A hollow forearm link connects two sealed housings of an underwater arm and lets the harness through. Measure along it from the elbow-side housing's cross axis.

- Elbow-side socket: 87 mm bore, floor at 57 mm, rim at 69 mm, 99 mm outside. Eight M4 screws come through its floor on a 72 mm circle, from 22.5°, and reach 7 mm. The floor has a clearance hole for a 3 mm dowel on that circle, at 0°.
- Wrist-side socket: 64 mm bore, floor at 247 mm, rim at 229 mm, 72 mm outside. Eight M3 threads lie on a 47 mm circle, from 22.5°, for 12 mm screws that must enter by 7 mm. A 3 mm dowel stands 4 mm out at 0°.
- The wrist is joined first, with screws driven from inside.
- The elbow drive bends it with up to 107 N m.
- Sea water at 20 bar outside, dry inside, with no ledges that catch weed.
- 60 pieces a year.

The two housings differ in size, 99 and 72 mm, so the link flares at both ends and is slimmer between them. All of it is round, and I turn it from hollow 6061-T6 bar, then hard anodise and paint it.

The middle is 66 mm outside with a 58 mm bore, where 20 bar makes 2 × 33 / 4 = 16.5 MPa of hoop stress. The flares run at 45° with rounded corners, to give weed little hold.

At the elbow side the wall is thick enough to take M4 threads and a pressed dowel directly in its end. At the wrist side a 5 mm inner flange takes the M3 heads, which a straight driver reaches down the bore.

Two O-rings seal each spigot. The bore narrows to 55 mm near the wrist: behind the groove nearer the socket's rim this leaves 3.35 mm of wall, where a 58 mm bore would leave 1.85. At this weakest section 107 N m gives 13 MPa.

The model, in CadQuery:

```python
"""Forearm tube."""

import math
import cadquery as cq

SEAL_SLIP = 0.1
EDGE, BREAK, LEAD = 0.3, 0.2, 0.6  # broken edge; the same beside a seam; lead-in
GROOVE_WIDTH = 2
GROOVE_DEPTH = 1.15
FOREARM = 290
PITCH = {2: 0.4, 2.5: 0.45, 3: 0.5, 4: 0.7, 5: 0.8, 6: 1, 8: 1.25}
CLEARANCE = {2: 2.4, 2.5: 2.9, 3: 3.4, 4: 4.5, 5: 5.5, 6: 6.6, 8: 9}
DOWEL, DOWEL_LENGTH, DOWEL_PLAY = 3, 8, 0.1

MEDIUM = dict(outside=99, bore=87)
ROOT = dict(front=69)
WRIST_1 = dict(branch=72, reach=61)
FORE_TUBE = 66
FLARE_BLEND = 8
FLARE_EDGE = 2
FLARE_LAND = 1.2
FORE_BORE = 58
FORE_NECK_BORE = 55
TUBE_FLANGE = 5
ROOM_CORNER = 1
SHOULDER_GAP = 0.2
ROOT_END = dict(socket=MEDIUM["bore"], floor=57, screws=8, screw=4, length=12, circle=72)
WRIST_END = dict(socket=64, floor=43, screws=8, screw=3, circle=47, hole=39)
TUBE_GROOVES = (2.2, 5.7)


def rim(*circles):
    """Picks the round edges with these (diameter, z)."""
    return lambda e: e.geomType() == "CIRCLE" and any(
        abs(2 * e.radius() - d) < 1e-3 and abs(e.Center().z - z) < 1e-3 for d, z in circles
    )


def shaft_groove(bore, z):
    """O-ring groove in a spigot that enters this bore."""
    return (
        cq.Workplane("XY", origin=(0, 0, z))
        .circle((bore + 1) / 2)
        .circle(bore / 2 - GROOVE_DEPTH)
        .extrude(GROOVE_WIDTH)
    )


def hole(d, depth, core, deep):
    """One blind hole as a cutter above z = 0, with the point that the drill leaves."""
    point = core / 2 / math.tan(math.radians(70))
    return (
        cq.Workplane("XZ")
        .polyline([(0, 0), (d / 2, 0), (d / 2, depth), (core / 2, depth), (core / 2, deep), (0, deep + point)])
        .close()
        .revolve(360, (0, 0, 0), (0, 1, 0))
    )


a, b = ROOT_END, WRIST_END
outside, branch = MEDIUM["outside"], WRIST_1["branch"]
root_spigot, wrist_spigot = a["socket"] - SEAL_SLIP, b["socket"] - SEAL_SLIP
neck = ROOT["front"] + SHOULDER_GAP
collar = FOREARM - WRIST_1["reach"] - SHOULDER_GAP
end = FOREARM - b["floor"]
neck_top = neck + FLARE_LAND + (outside - FORE_TUBE) / 2
collar_foot = collar - FLARE_LAND - (branch - FORE_TUBE) / 2

# (diameter, z) points
contour = [
    (FORE_BORE, a["floor"]),
    (root_spigot, a["floor"]),
    (root_spigot, neck),
    (outside, neck),
    (outside, neck + FLARE_LAND),
    (FORE_TUBE, neck_top),
    (FORE_TUBE, collar_foot),
    (branch, collar - FLARE_LAND),
    (branch, collar),
    (wrist_spigot, collar),
    (wrist_spigot, end),
    (b["hole"], end),
    (b["hole"], end - TUBE_FLANGE),
    (FORE_NECK_BORE, end - TUBE_FLANGE),
    (FORE_NECK_BORE, collar - 5),
    (FORE_BORE, collar - 8),
]

piece = (
    cq.Workplane("XZ")
    .polyline([(d / 2, z) for d, z in contour])
    .close()
    .revolve(360, (0, 0, 0), (0, 1, 0))
    .edges().filter(rim((outside, neck + FLARE_LAND), (branch, collar - FLARE_LAND))).fillet(FLARE_EDGE)
    .edges().filter(rim((FORE_TUBE, neck_top))).fillet(FLARE_BLEND)
    .edges().filter(rim((FORE_TUBE, collar_foot))).fillet(FLARE_BLEND / 2)
    .edges().filter(rim((FORE_NECK_BORE, end - TUBE_FLANGE))).fillet(ROOM_CORNER)
    .edges().filter(rim((FORE_BORE, a["floor"]), (root_spigot, a["floor"]), (wrist_spigot, end))).chamfer(LEAD)
    .edges().filter(rim((outside, neck), (branch, collar))).chamfer(BREAK)
    .edges().filter(rim((b["hole"], end))).chamfer(EDGE)
)

for g in TUBE_GROOVES:
    piece = piece.cut(shaft_groove(a["socket"], a["floor"] + g))
    piece = piece.cut(shaft_groove(b["socket"], end - GROOVE_WIDTH - g))

# Tapped holes: the thread goes two pitches past the screw's tip.
pitch = PITCH[a["screw"]]
depth = a["length"] - TUBE_FLANGE + 2 * pitch
thread = hole(a["screw"], depth, a["screw"] - pitch, depth + 2 * pitch).val()
threads = (
    cq.Workplane("XY", origin=(0, 0, a["floor"]))
    .polarArray(a["circle"] / 2, 180 / a["screws"], 360, a["screws"])
    .eachpoint(lambda loc: thread.moved(loc), useLocalCoordinates=True)
)
dowel = hole(DOWEL, DOWEL_LENGTH / 2, DOWEL - 0.1, DOWEL_LENGTH / 2 + 1)
piece = piece.cut(threads).cut(dowel.translate((a["circle"] / 2, 0, a["floor"])))

# The side of a tube joint that the screws pass through.
screw_holes = (
    cq.Workplane("XY", origin=(0, 0, end))
    .polarArray(b["circle"] / 2, 180 / b["screws"], 360, b["screws"])
    .circle(CLEARANCE[b["screw"]] / 2)
    .extrude(-TUBE_FLANGE)
)
dowel_hole = (
    cq.Workplane("XY", origin=(0, 0, end))
    .center(b["circle"] / 2, 0)
    .circle((DOWEL + DOWEL_PLAY) / 2)
    .extrude(-TUBE_FLANGE)
)
piece = piece.cut(screw_holes).cut(dowel_hole)

result = piece
```
